We need 40,000 a year of the piece that joins the ends of seven slats to the leg gear of an outdoor table, passing 200 N on each side. Measured outwards from the top's middle, a hinge spacer bears on its underside from 150 to 169 mm and a rail from 169 to 184 mm, and the slats end at 200 mm; three 4 mm rail screws, at the middle and 166 mm either way along it, stand 11.5 mm out of the rail and mustn't touch the slats. Each slat, 53.5 mm wide at a pitch of 57.75 mm (400 mm overall), takes two 3.5 × 16 mm screws, 14.4 mm either side of its centre line and 7 mm deep.

The width comes from what sits underneath. Starting flush with the spacer at 150 mm, a 40 mm strip backs both spacer and rail and ends at 190 mm, hidden under the slats. A thickness of 12 mm takes the rail screws' 11.5 mm with half a millimetre left.

It is acacia, sawn to 390 mm from moulded strip. The 14 slat screws run down the centre line, sunk 3 mm so that they reach 7 mm into the slats and the rail can lie flat over them.

The rail's three pilot holes, 2.8 mm in diameter, lie 6.5 mm outside that row, under the middle of the rail. The closest pair of holes is still 9.7 mm apart between centres, so the recesses and pilots don't run into each other.

The model, in OpenSCAD:

```openscad
// Side batten, upside down: the slats lie against z = 0, the rail and the spacer against z = 12.
//
// The origin is at the batten's middle, 170 mm from the top's middle, and +y points outwards.

$fn = 96;

TOP = 400;
SLATS = 7;
SLAT_W = 53.5;
SLAT_PITCH = (TOP - SLAT_W) / (SLATS - 1);
EASE = 2;  // radius on the edges of battens, rails, spacers and legs
BATTEN_L = 390;
BATTEN_T = 12;
SIDE_BATTEN_W = 40;
SIDE_BATTEN_Y = 170;  // its middle
SCREW_PITCH = SLAT_PITCH / 2;  // two screws to a slat in each batten
RAIL_T = 15;
RAIL_Y = 169;
RAIL_SCREWS = [-166, 0, 166];
SLAT_SCREW = [3.5, 16];
SMALL_CLEAR = 4;
RAIL_PILOT = 2.8;
RECESS_D = 8;
SLAT_SINK = 3;
RAIL_MID = RAIL_Y + RAIL_T / 2;
SLAT_PLACES = [for (k = [0 : SLATS - 1]) (k - (SLATS - 1) / 2) * SLAT_PITCH];
BATTEN_SCREWS = [for (at = SLAT_PLACES, way = [-1, 1]) at + way * SCREW_PITCH / 2];
eps = 0.01;

// Moulded stock along x, lying on z = 0.
module strip(length, width, thickness, ease) {
    translate([0, 0, thickness / 2])
        rotate([90, 0, 90])
            linear_extrude(height = length, center = true)
                offset(r = ease)
                    square([width - 2 * ease, thickness - 2 * ease], center = true);
}

// Recess, 90 degree seat and clearance hole for a countersunk screw, from z = 0 down.
module screw_hole(screw, clear, sink) {
    head_r = screw[0];  // a head is twice the screw's diameter
    length = screw[1];
    apex = -sink - head_r;
    rotate_extrude()
        polygon([
            [0, eps], [0, -length], [clear / 2, -length], [clear / 2, apex + clear / 2],
            [RECESS_D / 2, apex + RECESS_D / 2], [RECESS_D / 2, eps]
        ]);
}

module batten(width) {
    difference() {
        strip(BATTEN_L, width, BATTEN_T, EASE);
        for (at = BATTEN_SCREWS)
            translate([at, 0, BATTEN_T])
                screw_hole(SLAT_SCREW, SMALL_CLEAR, SLAT_SINK);
    }
}

difference() {
    batten(SIDE_BATTEN_W);
    for (at = RAIL_SCREWS)
        translate([at, RAIL_MID - SIDE_BATTEN_Y, -eps])
            cylinder(d = RAIL_PILOT, h = BATTEN_T + 2 * eps);
}
```
